This part mounts a network device in a 10-inch rack, one per side. Two identical pieces, one turned back to front, also join two devices 42 mm apart, tied front and rear with fronts level.

Measure from the device's side, front and mid-height:
- Device screws: M3 countersunk, 7.2 and 32.2 mm back, 12.5 mm above and below.
- Rail holes: M6, 18.25 mm out (±1.5), 15.875 mm above and below. The panel ends 27 mm out; behind the rail only 11 mm is free.
- Joining screws: M3 × 6 countersunk, 21 mm out, 5 mm above and below, front and rear.

Height is 43.66 mm at most, finished white. The rail holes together carry 211 N fore and aft; a joining screw, up to 141 N across it. Installers may alter the part once, by hand, below 60 N. Indoor use; 40,000 a year. Our press shop can't punch narrower than the stock's thickness.

Joining at front and rear needs two flanges, but the rear one cannot pass a rail with 11 mm free. So the part is a U whose long flange snaps off.

It is folded from 2 mm DC01 steel and powder coated. At the front device holes the rail load gives 211 N × 18.7 mm / 20.4 mm³ = 193 MPa with the rail holes 1.5 mm further out, 38% over the 140 MPa yield that DC01 is sure of, so the web may stay bent. Before the part is made, its sheet must be ordered with a certified yield of at least 220 MPa, which lies within DC01's range.

The web is 41.5 mm over both flanges. Its holes sit off centre by half a coated sheet, 1.08 mm, so a reversed piece still leaves the fronts level.

Scores 0.7 mm deep in both faces leave a 0.6 mm neck. End slits, 2 mm wide to suit the punch, cut its length to 32.4 mm. I estimate 25 to 51 N at the flange's tip, to be tested.

The ear is tapped M3 in the plain sheet, so it lies flat on the rail. The long flange is countersunk outside. Slots of 10 × 6.6 mm take up the rail scatter.

The part in CadQuery (millimetres):

```python
"""Bracket. The web's outer face lies on z = 0, the ear's on x = 0; y is upright in the rack."""

import math

import cadquery as cq

HEIGHT = 43.4  # with its coat and 0.1 of scatter, within the 43.66 of a 1U panel
SLOT_PITCH = 31.75  # outer two rail holes of a unit
PANEL = 254
RAIL_CENTRES = 236.5
DEVICE = 200  # width of the device that the kit holds
T = 2
COAT = 0.08  # powder
BEND_R = 1  # the tightest that the steel takes
WEB = 41.5  # over both flanges
EAR = (PANEL - DEVICE) / 2 - 2 * COAT
FLANGE = 41.5
CORNER_R = 3
SLOT_L, SLOT_W = 10, 6.6  # for M6 or 10-32 rack screws
SLOT_AT = (RAIL_CENTRES - DEVICE) / 2 - COAT
JOIN_AT = 21  # half the gap between two devices
JOIN_PITCH = 10
LAP = T + 2 * COAT
DEVICE_PITCH = 25
DEVICE_AT = (WEB - LAP) / 2
BREAK_AT = 36.9
SCORE_W = 1.1
SCORE_DEPTH, SCORE_SLOPE = 0.7, 60  # a blunt V in each face leaves a neck that a thumb breaks
SLIT_W, SLIT_L = T, 5.5  # as narrow as a punch can be
MOUTH_R = 0.5
THREAD = 3
CLEARANCE_D, SINK_D = 3.5, 6.4  # with the coat on, they seat the head flush
EDGE = HEIGHT / 2
SLOT_YS = (-SLOT_PITCH / 2, SLOT_PITCH / 2)
JOIN_YS = (-JOIN_PITCH / 2, JOIN_PITCH / 2)
DEVICE_HOLES = [(DEVICE_AT + i * DEVICE_PITCH / 2, j * DEVICE_PITCH / 2) for i in (-1, 1) for j in (-1, 1)]


def scores():
    """The section of the two scores."""
    mouth = SCORE_W / 2
    root = mouth - SCORE_DEPTH / math.tan(math.radians(SCORE_SLOPE))
    vees = cq.Workplane("XZ", origin=(0, EDGE, 0))
    for face, bottom in ((0, SCORE_DEPTH), (T, T - SCORE_DEPTH)):
        vees = vees.polyline(
            [
                (BREAK_AT - mouth, face),
                (BREAK_AT + mouth, face),
                (BREAK_AT + root, bottom),
                (BREAK_AT - root, bottom),
            ]
        ).close()
    return vees


bracket = (
    cq.Workplane("XZ", origin=(0, EDGE, 0))
    .polyline([(0, EAR), (0, 0), (WEB, 0), (WEB, FLANGE), (WEB - T, FLANGE), (WEB - T, T), (T, T), (T, EAR)])
    .close()
    .extrude(HEIGHT)
)
bracket = bracket.edges("|Y").edges(">>Z[1]").fillet(BEND_R)
bracket = bracket.edges("|Y").edges("<Z").fillet(BEND_R + T)
bracket = bracket.edges("|X").filter(lambda e: e.Center().z > 2 * T).fillet(CORNER_R)

# Ear: rack slots, and coupling holes tapped in the plain sheet, as a collar would hold the ear off the rail;
bracket = (
    bracket.copyWorkplane(cq.Workplane("YZ"))
    .pushPoints([(y, SLOT_AT) for y in SLOT_YS])
    .slot2D(SLOT_L, SLOT_W, 90)
    .pushPoints([(y, JOIN_AT) for y in JOIN_YS])
    .circle(THREAD / 2)
    .cutBlind(T)
)

# Long flange: coupling holes
bracket = (
    bracket.copyWorkplane(cq.Workplane("YZ", origin=(WEB, 0, 0)))
    .pushPoints([(y, JOIN_AT) for y in JOIN_YS])
    .cskHole(CLEARANCE_D, SINK_D, 90, depth=T)
)

# Web: holes for the device's M3 side screws, countersunk inside the U
bracket = (
    bracket.copyWorkplane(cq.Workplane("XY", origin=(0, 0, T)))
    .pushPoints(DEVICE_HOLES)
    .cskHole(CLEARANCE_D, SINK_D, 90, depth=T)
)

# Starter slits with round ends and rounded mouths
bracket = (
    bracket.copyWorkplane(cq.Workplane("XY"))
    .pushPoints([(BREAK_AT, -EDGE), (BREAK_AT, EDGE)])
    .slot2D(2 * SLIT_L, SLIT_W, 90)
    .cutBlind(T)
)
bracket = (
    bracket.edges("|Z")
    .filter(lambda e: abs(e.Center().x - BREAK_AT) < SLIT_W)
    .edges("<Y or >Y")
    .fillet(MOUTH_R)
)

# Scores coined from slit to slit in both faces: the long flange snaps off at the hardened neck between them
bracket = bracket.cut(scores().extrude(HEIGHT))

result = bracket
```
